An air duct in a window robot is closed by a flat cover, and the joint must not leak at 2,800 Pa of suction. The duct's rim encloses a rounded rectangle of 87.4 x 21 mm with 8 mm corners. The rim is about 1.8 mm wide and stands 1.4 mm short of the cover. In the middle of the cover is an air hole 19.4 mm across that must stay clear. The parts are mouldings, so the gap will vary by a few tenths, and the air is damp. The cover is turned over and lowered during assembly, so the seal must stay in place on it. One goes into each of 60,000 robots a year.

The gap varies and the pressure is small, so a soft seal with plenty of travel suits it. I take self-adhesive closed-cell foam 2 mm thick: the 1.4 mm gap squeezes it by 0.6 mm, or 30%, which leaves contact when the mouldings are a few tenths out. Closed cells keep damp air from passing through it.

It is die cut as one frame, so there is no butt joint to leak. The band is 2.7 mm wide and overlaps the rim by 0.2 mm inside and about 0.7 mm outside, so its outline is 92.4 x 26 mm. Its opening is 87 x 20.6 mm, which clears the 19.4 mm air hole by 0.6 mm a side. An overlap of 0.7 mm on the inside too would clear it by only 0.1 mm. That is too little for placing by hand: a frame that sits 0.5 mm off would cover 0.4 mm of the hole's edge. With 0.6 mm, a frame 0.5 mm off leaves the hole clear and still covers 1.5 mm of the rim's 1.8 mm. The adhesive side goes on the cover.

The part in FreeCAD (millimetres):

```python
"""Duct gasket. Drawn unsqueezed."""

import FreeCAD as App
import Part
from FreeCAD import Vector

DUCT_L, DUCT_W, DUCT_CORNER = 87.4, 21, 8
GASKET_T = 2
GASKET_W = 2.7
GASKET_LAP = 0.2  # inside the rim; more would crowd the cover's air hole


def duct_block(grow=0):
    length, width = DUCT_L + 2 * grow, DUCT_W + 2 * grow
    block = Part.makeBox(length, width, GASKET_T, Vector(-length / 2, -width / 2, 0))
    corners = [e for e in block.Edges if e.BoundBox.ZLength > GASKET_T / 2]
    return block.makeFillet(DUCT_CORNER + grow, corners)


gasket = duct_block(GASKET_W - GASKET_LAP).cut(duct_block(-GASKET_LAP))

result = gasket
Part.show(result)
```
